The left side of a robot's forearm has a belt drive to the wrist that needs a removable cover. Hire customers will knock it against machines, and dust and splashes must stay out.

Datum: wrist axis, x forward, z up, y outward from the forearm's middle.
- Forearm face at y = 55, round-ended: radius 52.5 about x = -312, radius 57 about the axis.
- Nine M4 threads: (-358, 0); x = -285, -175 and -65 at z = ±46; (41, ±28.7).
- A 1 mm gasket lies between, squeezed to 0.8.
- On the axis: reducer screw heads 78 across up to y = 66, and a pulley whose end screw reaches y = 72.7.
- At x = -108: motor pulley 27 across, to y = 71.5.
- An air-hose clip is fixed outside near (-50, -18) with an M4 screw.

Quantity: 300 a year.

Knocks rule out a thin shell close to a running belt. The cover is a sand casting in A356: a deep tray with draft all round, faced on its rim and drilled. A pattern pays at 300 a year, while a pressure die would be hard to recover.

The inside ends at y = 74, which leaves 1.3 mm over the pulley's end screw. The outside is at 78.5. The 4.5 mm between them also gives the hose clip's M4 thread its length. That thread runs through into the tray, so its screw is set in thread locker, which keeps splashes out.

Near the rim the wall is about 12 mm wide, so the screws at z = ±46 have metal and gasket on both sides. Notches 8 mm wide let the screw heads sit 4 mm above the forearm's face, inside the cover's outline. The rim is faced to y = 55.8, so the gasket is squeezed by a fifth. Round the wrist axis the tray widens to pass the reducer's screw heads. A shallow step of 0.8 mm runs along the upper outside.

The part in build123d (millimetres):

```python
"""Left cover. The wrist axis (J5) is at x = 680, z = 0; y is from the forearm's middle."""

import math
from collections import namedtuple
from functools import cache
from build123d import *

J5_OUT = 680
LEAD = 0.5
CLEARANCE = {3: 3.4, 4: 4.5, 5: 5.5, 6: 6.6, 8: 9, 10: 11, 16: 18}
COUNTERBORE = {3: 6.5, 4: 8, 5: 10, 6: 11, 16: 30}
PIN_TRAVEL = 1
GASKET_GAP = 0.8
Cut = namedtuple("Cut", "kind face spots size depth cast", defaults=[0])


def face(way, x=0, y=0, z=0):
    """The plane through a point that looks that way."""
    normal = Vector(*[(way[1] == axis) * int(way[0] + "1") for axis in "XYZ"])
    return Plane((x, y, z), x_dir=(0, 1, 0) if way[1] == "X" else (1, 0, 0), z_dir=normal)


def side(y):
    """A side view, x and z, at that y."""
    return face("-Y", y=y)


def polar(radius, angle):
    return radius * math.cos(math.radians(angle)), radius * math.sin(math.radians(angle))


def corners(width, height, x=0, y=0):
    return [(x + a * width / 2, y + b * height / 2) for a, b in ((1, 1), (-1, 1), (-1, -1), (1, -1))]


def from_left(*spots):
    """Spots of a side view, on a face that looks along +y."""
    return [(x, -z) for x, z in spots]


def outward(plane, spot):
    """At a spot, with x pointing away from the plane's origin."""
    return Plane(plane.location * Pos(*spot) * Rot(0, 0, math.degrees(math.atan2(spot[1], spot[0]))))


RIM_STOCK = 2
FOREARM_END = 368
SIDE_Y = 55
SIDE_R = 52.5
EAR_R = 62
EAR_SIDE_R = 57
TRAY_R = 40
COVER_TOP, COVER_INSIDE, COVER_R, COVER_SEAT = 78.5, 74, 42, 4
COVER_BOSS_R = {-1: 42, 1: 52}  # right, left
CREASE = [(372, -44), (510, 15), (J5_OUT, 41)]
COVER_SCREWS = [(FOREARM_END - 46, 0), *[(x, z) for x in (395, 505, 615) for z in (-46, 46)], *[(J5_OUT + x, z) for x, z in (polar(50, 35), polar(50, -35))]]
COVER_CLIP_AT = (630, -18)
SIDE_FACE = [((FOREARM_END + J5_OUT + 4) / 2, 0)], (J5_OUT - FOREARM_END + 2 * EAR_SIDE_R + 2, 2 * EAR_R)  # middle and size


def cover_cuts(hand):
    top = face("+Y" if hand > 0 else "-Y", y=hand * COVER_TOP)
    rim = face("-Y" if hand > 0 else "+Y", y=hand * (SIDE_Y - RIM_STOCK))
    return [Cut("flat", rim, *SIDE_FACE, RIM_STOCK + GASKET_GAP),
            Cut("notch", top, [(x, y, math.degrees(math.atan2(y, x - min(max(x, FOREARM_END), J5_OUT)))) for x, y in COVER_SCREWS], COUNTERBORE[4], COVER_TOP - SIDE_Y - COVER_SEAT),
            Cut("drill", top.offset(SIDE_Y + COVER_SEAT - COVER_TOP), COVER_SCREWS, CLEARANCE[4], COVER_SEAT - GASKET_GAP),
            *[Cut("tap through", top, from_left(COVER_CLIP_AT), 4, COVER_TOP - COVER_INSIDE)] * (hand > 0)]


DOWN = (Align.CENTER, Align.CENTER, Align.MAX)


def outline(plane, points):
    """A closed sketch through points; a third number rounds that corner."""
    area = sum(a[0] * b[1] - a[1] * b[0] for a, b in zip(points, [*points[1:], points[0]]))
    with BuildSketch() as sketch:
        Polygon(*[point[:2] for point in points][::1 if area > 0 else -1], align=None)
        for point in points:
            if len(point) > 2:
                fillet(sketch.vertices().sort_by_distance((*point[:2], 0))[0], point[2])
    return plane * sketch.sketch


def rounded(plane, width, height, radius, x=0, y=0):
    return outline(plane, [(*corner, radius) for corner in corners(width, height, x, y)])


def stadium(plane, start, end, radius):
    with BuildSketch(plane) as sketch, Locations(((start + end) / 2, 0)):
        SlotCenterToCenter(end - start, 2 * radius)
    return sketch.sketch


def spin(points, plane=Plane.XY, mode=Mode.ADD):
    """Revolves a half section of (radius, height) about the plane's normal."""
    return revolve(outline(Plane(plane.origin, plane.x_dir, -plane.y_dir), points), Axis(plane.origin, plane.z_dir), mode=mode)


def machine(cuts):
    """Faces, pockets, seats and holes."""
    for cut in cuts:
        if cut.kind in ("flat", "pocket"):
            extrude(rounded(cut.face, *cut.size, 6 if cut.kind == "pocket" else 0.5, *cut.spots[0]), -cut.depth, mode=Mode.SUBTRACT)
        elif cut.kind == "notch":  # open toward the angle that each spot gives
            for x, y, angle in cut.spots:
                extrude(stadium(Plane(cut.face.location * Pos(x, y) * Rot(0, 0, angle)), 0, 2 * cut.size, cut.size / 2), -cut.depth, mode=Mode.SUBTRACT)
        elif cut.kind == "slot":
            for spot in cut.spots:
                extrude(stadium(outward(cut.face, spot), -PIN_TRAVEL / 2, PIN_TRAVEL / 2, cut.size / 2), -cut.depth, mode=Mode.SUBTRACT)
        elif cut.kind == "back face":
            spin([(cut.cast / 2, 0), (cut.size / 2, 0), (cut.size / 2, -cut.depth), (cut.cast / 2, -cut.depth)], cut.face, Mode.SUBTRACT)
        elif cut.kind == "seat":
            r = cut.size / 2
            spin([(0, 0), (r + LEAD, 0), (r, -LEAD), (r, -cut.depth), (0, -cut.depth)], cut.face, Mode.SUBTRACT)
        else:
            with Locations(cut.face), Locations(*cut.spots):
                Cylinder(cut.size / 2, cut.depth, align=DOWN, mode=Mode.SUBTRACT)


def flank(hand, rows, boss):
    """A long, round-ended flank through rows of (y, radius), and the cone of (y, radius) round the J5 axis."""
    loft([stadium(side(hand * y), FOREARM_END, J5_OUT - 6, radius) for y, radius in rows], ruled=True)
    spin([(0, boss[0][0]), *[(radius, y) for y, radius in boss], (0, boss[-1][0])], face("+Y" if hand > 0 else "-Y", J5_OUT))


@cache
def cover_skin(hand):
    low = SIDE_Y - RIM_STOCK
    with BuildPart() as skin:
        flank(hand, [(low, SIDE_R + 0.5), (COVER_TOP, COVER_R - 0.5)], [(low, EAR_SIDE_R + 1), (COVER_TOP, COVER_BOSS_R[hand])])
        with BuildSketch(side(hand * (COVER_TOP - 0.8))):
            with BuildLine():
                crease = ThreePointArc(*CREASE)
                Polyline(crease @ 1, (J5_OUT, 70), (300, 70), (300, CREASE[0][1]), crease @ 0)
            make_face()
        extrude(amount=2, dir=(0, hand, 0), mode=Mode.SUBTRACT)
    return skin.part


@cache
def cover_room(hand):
    with BuildPart() as room:
        flank(hand, [(SIDE_Y - 5, TRAY_R + 0.5), (COVER_INSIDE - 2, COVER_R - 4), (COVER_INSIDE, COVER_R - 6)],
              [(SIDE_Y - 5, 44), (COVER_INSIDE - 2, 40), (COVER_INSIDE, 38)])
    return room.part


hand = 1

with BuildPart() as cover:
    add(cover_skin(hand))
    add(cover_room(hand), mode=Mode.SUBTRACT)
    machine(cover_cuts(hand))

result = cover.part
```
